Keeps dust out of a carriage and grease in, at up to 800 mm/s. Drag must be low, since the motor has only 0.04 N m to spare. Datum: ball screw axis.

- Backed by a steel plate, 0.8 mm thick, x ±29.1, z -16.1 to 12.6, with a keel x ±10.6 down to z -20.6, and a 17 mm bore.
- Screw: 15 mm, right-handed, two gothic-arch grooves for 3.175 mm balls on a 15.6 mm circle, lead 10. At the carriage's middle, 51.5 mm from the rubber, one groove is straight above the axis.
- Channel: walls x ±30.5; floor z -22.5 within x ±12.5, -20.7 at 16, -17.6 at the walls, with 4 mm radii in its corners. Raceways for 6 mm balls at x ±30, z -9.5; a slot 1.4 mm wide runs along the floor of each, out to x ±34.3.
- M3 button heads, 5.7 mm across, sit on the plate at (±21, 0), (±14, -12), (17, 7.5). On one of a carriage's two seals, a grease nipple with a 5 mm hexagon takes the last place.
- Metal ears lie on the plate from x ±24.3 outward, z -5 to -0.5.
- A buffer's 3 mm stem at (0, -17.5) grips 1.8 mm of plate and seal.
- Mineral grease, oil mist. 2,000 a year.

Grease and oil mist call for NBR. It is pressed and cured onto the steel plate over a bonding agent, so there is no separate gluing and the plate locates it. The stem's 1.8 mm grip leaves 1 mm for the rubber.

With so little torque to spare, it touches only the raceways and the screw. Two round lips enter the raceways with 0.15 mm of squeeze. The bore has the screw's own form, 0.05 mm tight, and wipes the lands and both grooves. Everywhere else the edge stays clear of the channel, by 0.15 mm at the walls and 0.25 above the floor, but only 0.13 at the floor's radii by x ±12.5.

Round lips alone would miss the slots in the raceway floors: an opening 1.4 mm wide and 1.15 deep would be left on each side, and dust could reach the balls through it. So each lip has a tab 1.1 mm wide, out to x ±34.15, which fills the slot but for 0.15 mm all round.

Drag is close to the limit. With rubber of 5 MPa, 0.05 mm of squeeze on the 1.05 mm between plate and screw gives 0.24 MPa, or 11 N on 47 mm². At a friction of 0.2 and a radius of 7.5 mm that is 0.017 N m a seal, so a carriage's two take 0.034 of the 0.04 N m, before the lips. A friction of 0.25 would use it all: measure a pair on a greased screw before the bore's size is settled.

Holes of 6.4 mm let the screw heads sit on steel, since rubber under a head would creep and loosen it. The sides are notched from z -5.3 to 0 for the metal ears.

The model, in CadQuery:

```python
"""End seal. Rubber bonded to the seal plate: two lips wipe the raceways, the bore has the screw's form and wipes its lands and both grooves,
and the rest runs just clear of the channel.

In the finished model y is the brief's z, and z runs along the screw, out from the carriage; z = 0 is the plate's inner face."""

from math import atan, cos, degrees, pi, radians, sin, sqrt, tan
import cadquery as cq

AXIS_Z = 32  # above the channel's underside, as are TROUGH_Z, SLOPE_Z and RACE_Z
WALL_X = 30.5
TROUGH_X, TROUGH_Z = 12.5, 9.5
SLOPE_X, SLOPE_Z, SLOPE_ANGLE, FLOOR_R = 16, 11.3, 12, 4
EDGE = 0.5
CONTACT = 45  # every ball groove is a gothic arch with this contact angle
NUT_CONFORMITY = 0.53
GUIDE_BALL = 6
RACE_X, RACE_Z = 30, 22.5
ROW_Z = RACE_Z - AXIS_Z
WIRE_SLOT_W, WIRE_SLOT_X = 1.4, 34.3  # the slot in each raceway's floor, for the wire that keeps the balls in
SCREW_D, LEAD, STARTS = 15, 10, 2
NUT_BALL, BALL_CIRCLE_R = 3.175, 7.8
LEAD_ANGLE = degrees(atan(LEAD / (2 * pi * BALL_CIRCLE_R)))
PORT_X = 17
PORT_Z = 7.5
BODY_L, BODY_W = 73, 59
BAND_Z = 13
CAP_SCREWS = [(side * x, z) for x, z in ((21, 0), (14, -12)) for side in (1, -1)]
CAP_T = 14.2
SEAL_PLATE_T = 0.8
SEAL_T = 1
SEAL_GAP = 0.15
HEAD_ROOM_D = 6.4
LIP_PRESS, WIPER_PRESS = 0.15, 0.05  # on the raceways, and on the screw
CARRIAGE_HALF = BODY_L / 2 + CAP_T + SEAL_PLATE_T + SEAL_T
STRIP_Z0 = -5
EAR_H = 4.5
EAR_END = 24.3
BUFFER_Z = -17.5
STEM_HOLE = 3.1


def both_sides(half):
    """A symmetric outline from the corners of its right half."""
    return [*half, *((-x, z) for x, z in reversed(half))]


def gothic_arch(ball, conformity, slant=0, out=0):
    """The room round a ball between two grooves that face each other along x; the section may lie at a slant to their run."""
    r, flank, c, s, wide = ball / 2, conformity * ball, cos(radians(CONTACT)), sin(radians(CONTACT)), 1 / cos(radians(slant))
    back = flank - r
    floor, lip = sqrt(flank**2 - (back * s) ** 2) - back * c, sqrt(flank**2 - (back * c) ** 2) - back * s
    x, z, top = r * c, r * s * wide, lip * wide
    return (
        cq.Workplane("XZ", origin=(out, 0, 0))
        .moveTo(floor, 0)
        .threePointArc((x, z), (0, top))
        .threePointArc((-x, z), (-floor, 0))
        .threePointArc((-x, -z), (0, -top))
        .threePointArc((x, -z), (floor, 0))
        .close()
    )


def ball_groove(length=LEAD, ball=NUT_BALL):
    """A length of the ball groove about z, starting on +x."""
    path = cq.Workplane(obj=cq.Wire.makeHelix(LEAD, length, BALL_CIRCLE_R))
    return gothic_arch(ball, NUT_CONFORMITY, LEAD_ANGLE, BALL_CIRCLE_R).sweep(path, isFrenet=True)


def wiped_screw():
    """The screw where it passes an end seal, less the rubber's squeeze."""
    screw = cq.Workplane("XY").circle(SCREW_D / 2 - WIPER_PRESS).extrude(LEAD / 4)
    groove = ball_groove(ball=NUT_BALL + 2 * WIPER_PRESS).translate((0, 0, SEAL_PLATE_T + SEAL_T - LEAD / 2))
    # the nut's groove crosses the brief's +z at the carriage's middle
    turn = 90 + 360 * (CARRIAGE_HALF + LEAD / 2) / LEAD
    for start in range(STARTS):
        screw = screw.cut(groove.rotate((0, 0, 0), (0, 0, 1), (turn + 360 * start / STARTS) % 360))
    return screw


wall, x = WALL_X - SEAL_GAP, BODY_W / 2 - 0.1
lift = SEAL_GAP + 0.1 - AXIS_Z
corner_z = SLOPE_Z + (wall - SLOPE_X) * tan(radians(SLOPE_ANGLE)) + lift
notch_x, notch_z0, notch_z1 = EAR_END - 1.5, STRIP_Z0 - 0.3, STRIP_Z0 + EAR_H + 0.5
seal = (
    cq.Workplane("XY", origin=(0, 0, SEAL_PLATE_T))
    .polyline(both_sides([(TROUGH_X, TROUGH_Z + lift), (SLOPE_X, SLOPE_Z + lift), (wall, corner_z), (wall, notch_z0), (notch_x, notch_z0),
                          (notch_x, notch_z1), (x, notch_z1), (x, BAND_Z - 0.1)]))
    .close()
    .extrude(SEAL_T)
)
seal = seal.edges("|Z").filter(lambda e: abs(e.Center().y - corner_z) < 0.01).fillet(FLOOR_R)
seal = seal.edges("|Z and >Y").fillet(EDGE)
seal = (
    seal.pushPoints([(RACE_X, ROW_Z), (-RACE_X, ROW_Z)])
    .circle(GUIDE_BALL / 2 + LIP_PRESS)
    .extrude(SEAL_T)
    .pushPoints([(0, ROW_Z)])
    .rect(2 * (WIRE_SLOT_X - SEAL_GAP), WIRE_SLOT_W - 2 * SEAL_GAP)  # its ends are the tabs that fill the slots
    .extrude(SEAL_T)
    .pushPoints([*CAP_SCREWS, (PORT_X, PORT_Z)])
    .circle(HEAD_ROOM_D / 2)
    .cutBlind(SEAL_T)
    .pushPoints([(0, BUFFER_Z)])
    .circle(STEM_HOLE / 2)
    .cutBlind(SEAL_T)
    .cut(wiped_screw())
)

result = seal
```
